This arm, 6,000 a year, carries a robot's hub motor and swings with a steel bar. From the wheel's axle, the bar is 95 mm ahead and 30.5 below; it is 7.94 mm thick with a flat 3.2 above its axis, and passes up to 8 N m to the arm. The fixed axle is 15 mm, with a flat 6.5 below its centre; neither may turn in the arm. The tyre runs 55 mm outboard with up to 220 N. Bush flanges beside the arm are 19.45 apart. A spring pulls with 81 N from a post with an M6 stud toward a point 150 behind and 7 above the axle. A 15 mm rubber buffer, 18 ahead, with its face 36.3 up, must stop the arm at 10 degrees of rise, and a 24 mm rubber washer, 45 ahead, with its top 39.5 below, at 6.5 degrees of fall.

The outline holds nearly all the functions, so I cut it by laser from 19.05 mm aluminium plate, which leaves 0.2 mm on each side between the flanges. Ordinary rolled plate can be 0.5 mm over size and would jam there, so the plate must be bought milled to 19.05 mm, within 0.1 mm. Only the two seats need milling, in one set-up, so that axle and bar lie parallel.

Both seats are open: the axle's downward, the bar's upward. A clamp plate on each flat stops the turning. The faces stay 1 mm and 0.5 mm short of the flats, so the clamps squeeze the shaft before they touch the arm. M6 threads lie 14 mm either side of the axle, and M5 threads 9 mm either side of the bar. The rear M6 thread runs right through and takes the spring's post on top.

The stop faces are cut at 10 and 6.5 degrees, so that each meets its rubber flat. Only 4.9 mm of aluminium is left under the bar's seat, and the clamp's screws bend it, so they need a set torque, still to be found by test. Two more holes hold it in the jig.

CAD program (build123d, mm):

```python
"""Swing arm."""

from build123d import *

HEAVY = 4.76
BOTTOM_Z = 37
CASTOR_HEIGHT = 70
POST_LENGTH = 149
CASTOR_PLATE_TOP = CASTOR_HEIGHT + HEAVY
DECK_Z = CASTOR_PLATE_TOP + POST_LENGTH
WHEEL_D = 165
AXLE_D = 15
AXLE_FLAT = 6.5
ARM_WIDTH = 19.05
PIVOT_Y = 95
PIVOT_Z = 52
ARM_BUMP, ARM_DROOP = 10, 6.5  # degrees: 16 up and 11 down, where the foot and the crest of an 8 degree ramp take 10.4; the droop also limits how far the body can rock on a slope
ARM_HEAD, ARM_TAIL, ARM_CORNER = 23, 15, 2  # half lengths of the faces that the two clamps are screwed to
ARM_JIG_HOLES = [(30, -4), (56, -21)]  # y, z from the axle: the arm is held by them for milling and tapping
ARM_FOOT = 1 - AXLE_FLAT  # from the axle's middle: the clamp stays 1 short of the arm, and so squeezes
CLAMP_SCREW_Y = 14
CLAMP_THREAD = 17
BAR_FLAT = 3.2
BAR_SCREW_Y = 9
BAR_SQUEEZE = 0.5
BUSH = (10, 8, 10)
STOP_WASHER = 6
STOP_WASHER_D = 24
STOP_WASHER_Y = 45
STOP_POST = 90
STOP_POST_Y = 18
BUFFER_D = 15
BUFFER_HEIGHT = 15
UP = (Align.CENTER, Align.CENTER, Align.MIN)


def pair(x, *rest):
    return [(-x, *rest), (x, *rest)]


CLEAR = {3: 3.4, 4: 4.5, 5: 5.5, 6: 6.6}  # ISO 273 medium


def holes(*groups):
    """A sketch of round holes, from groups of (diameter, places). A tapped hole has its thread's diameter."""
    with BuildSketch() as sketch:
        for diameter, places in groups:
            with Locations(*places):
                Circle(diameter / 2)
    return sketch.sketch


def on_arm(y, z, swing):
    """The point of an arm, counted from its axle, that comes to (y, z) when it swings up by so many degrees."""
    point = Vector(0, y - PIVOT_Y, z - PIVOT_Z).rotate(Axis.X, swing)
    return PIVOT_Y + point.Y, PIVOT_Z + point.Z - WHEEL_D / 2


BAR_SEAT_Z = PIVOT_Z - WHEEL_D / 2
BUMP_FACE = [on_arm(STOP_POST_Y + u, DECK_Z - STOP_POST - BUFFER_HEIGHT, ARM_BUMP) for u, in pair(BUFFER_D / 2 + 2)]
ARM_TOP, ARM_SADDLE = BUMP_FACE[0][1], BAR_SEAT_Z + BAR_FLAT - BAR_SQUEEZE


def arm_blank():
    """The arm without its seats and holes. It meets the buffer and the stop washer with faces that are level there."""
    droop_face = [on_arm(y, BOTTOM_Z + STOP_WASHER, -ARM_DROOP) for y in (STOP_WASHER_Y - STOP_WASHER_D / 2, PIVOT_Y)]
    with BuildPart() as arm:
        with BuildSketch(Plane.YZ) as outline:
            Polygon((-ARM_HEAD, ARM_TOP), *pair(ARM_HEAD, ARM_FOOT), *droop_face, (PIVOT_Y + ARM_TAIL, droop_face[1][1]),
                    (PIVOT_Y + ARM_TAIL, ARM_SADDLE), (PIVOT_Y - ARM_TAIL - ARM_CORNER, ARM_SADDLE), *BUMP_FACE[::-1], align=None)
            fillet(outline.vertices(), ARM_CORNER)
        extrude(amount=ARM_WIDTH / 2, both=True)
    return arm.part


with BuildPart() as arm:
    add(arm_blank())
    with BuildSketch(Plane.YZ):
        SlotCenterPoint((0, -5), (0, 0), AXLE_D)
        SlotCenterPoint((PIVOT_Y, BAR_SEAT_Z + 5), (PIVOT_Y, BAR_SEAT_Z), BUSH[1])
        add(holes((CLEAR[6], ARM_JIG_HOLES)))
    extrude(amount=ARM_WIDTH, both=True, mode=Mode.SUBTRACT)
    extrude(holes((6, [(0, -CLAMP_SCREW_Y)]), (5, [(0, PIVOT_Y + y) for y, in pair(BAR_SCREW_Y)])), amount=PIVOT_Z, both=True, mode=Mode.SUBTRACT)  # M6 for clamp and spring post, and M5
    with Locations((0, CLAMP_SCREW_Y, ARM_FOOT)):
        Cylinder(3, CLAMP_THREAD, align=UP, mode=Mode.SUBTRACT)  # M6
        Cylinder(2.5, CLAMP_THREAD + 4, align=UP, mode=Mode.SUBTRACT)

result = arm.part
```
